- Job: the keys of a golf trolley's remote, and the seal between its front shell and its electronics.
- Datum: top of the circuit board, at the middle of the case; x across, y up, z outward.
- Switches: one under each key, 2.5 mm high.
- Shell: inner face at z = 4.2, outer rim at 6.4, key field sunk to 5.9.
- Round openings: 7.5 mm at (−13, 34), (0, 34) and (13, 34); 10.5 mm at (0, 11).
- Three-cornered openings, 7.9 mm inscribed circle, pointing at the middle key: (0, 24), (−13, 11), (13, 11), (0, −2).
- Lamps: 2 mm holes at x = ±3 and ±9, y = −12; they must show through.
- Room: screw pillars 4.8 mm across at (0, 42.5) and (0, −41).
- Board: 42 × 93 mm, with two 3.5 mm holes for the battery holder, at (−2.35, 14.8) and (2.35, −15.2).
- Rain and wet hands. 3,000 a year.

Eight keys, four lamp windows and a seal can be one sheet if it is soft and lets light through. Translucent silicone does that, pressed in one mould.

The sheet is 41 × 59 mm, which covers all openings and clears the upper screw pillar. A 1.2 mm rim runs round it down to the board. It is moulded 0.15 mm too tall, so closing the case squeezes it into a seal.

The board's hole at (2.35, −15.2) sets the sheet's length. A sheet of 55.5 mm with the same upper edge would cover the openings too, but its rim would cross that hole and have nothing to press on for 3.5 mm. At 59 mm, with the sheet's middle at y = 10.25, the rim passes 1.1 mm below the hole. It lands there on y = −19.25 to −18.05, and the board's designer is asked to keep that strip free of parts.

The roof is 0.8 mm thick and lies against the shell's inner face. Each key rises through its opening with 0.25 mm play all round, to z = 7.2, so it stands 0.8 mm above the rim and a thumb can find it. Below each key a 3 mm plunger ends at 2.8 mm, which leaves 0.3 mm above the switch so that none is held down.

Four small pegs, 0.15 mm larger than the lamp holes, plug these and carry the light out, level with the sunk field.

The model, in build123d:

```python
"""Remote keys. Translucent: it also closes the lamps' windows."""

from math import radians, tan
from build123d import *

DRAFT = 1
KEY_MAT = 0.8
PLUNGER_Z = 2.8
MAT_SQUEEZE = 0.15
REMOTE_WALL = 2.2
REMOTE_FRONT = 6.4
REMOTE_KEYS = [(-13, 34, 7), (0, 34, 7), (13, 34, 7), (0, 24, 7.4, -90), (-13, 11, 7.4, 0), (0, 11, 10), (13, 11, 7.4, 180), (0, -2, 7.4, 90)]  # x, y, size; the arrows point inward
REMOTE_LAMPS, REMOTE_LAMP_D = [(x, -12) for x in (-9, -3, 3, 9)], 2
REMOTE_FACE = (4.5, 0.5)
CUT = Mode.SUBTRACT


def post(d, z0, z1, draft=DRAFT, at=(0, 0)):
    """A drafted boss or core pin, d across at z0 and narrowing toward z1."""
    height = abs(z1 - z0)
    return Solid.make_cone(d / 2, d / 2 - height * tan(radians(draft)), height, Plane((*at, z0), (1, 0, 0), (0, 0, z1 - z0)))


def slab(width, length, z0, z1, draft=DRAFT, at=(0, 0), radius=0):
    """A drafted rib or pocket, of that size at z0 and narrowing toward z1."""
    with BuildPart() as block:
        for z, lean in ((z0, 0), (z1, abs(z1 - z0) * tan(radians(draft)))):
            with BuildSketch(Plane.XY.offset(z)), Locations(at):
                if radius:
                    RectangleRounded(width - 2 * lean, length - 2 * lean, radius - lean)
                else:
                    Rectangle(width - 2 * lean, length - 2 * lean)
        loft(ruled=True)
    return block.part


def key_mat(size, centre, keys, ceiling, top):
    """A silicone mat on a rim that is pressed onto the board, with a key over each switch."""
    with BuildPart() as mat:
        add(slab(*size, -MAT_SQUEEZE, ceiling, at=centre, radius=3))
        add(slab(size[0] - 2.4, size[1] - 2.4, -MAT_SQUEEZE, ceiling - KEY_MAT, at=centre, radius=1.8), mode=CUT)
        for x, y, d, *turn in keys:
            add([key_body(x, y, d, ceiling, top, *turn), post(3, ceiling, PLUNGER_Z, 2, (x, y))])
        fillet(mat.edges().group_by(Axis.Z)[-1], 0.8)
    return mat.part


def key_body(x, y, d, z0, z1, turn=None, play=0, draft=2):
    """A round key, or a three-cornered one that points that way."""
    with BuildPart() as key:
        for z, grow in ((z0, play), (z1, play - (z1 - z0) * tan(radians(draft)))):
            with BuildSketch(Plane.XY.offset(z)) as plan, Locations((x, y)):
                if turn is None:
                    Circle(d / 2 + grow)
                else:
                    RegularPolygon(d / 2 + grow, 3, major_radius=False, rotation=turn)
                    fillet(plan.vertices(), 2.4 + grow)
        loft(ruled=True)
    return key.part


REMOTE_MAT = ((41, 59), (0, 10.25))  # the rim passes below the board's lower hole

ceiling = REMOTE_FRONT - REMOTE_WALL
with BuildPart() as mat:
    add(key_mat(*REMOTE_MAT, REMOTE_KEYS, ceiling, REMOTE_FRONT + 0.8))
    add([post(REMOTE_LAMP_D + 0.15, ceiling, REMOTE_FRONT - REMOTE_FACE[1], 2, at) for at in REMOTE_LAMPS])

result = mat.part
```
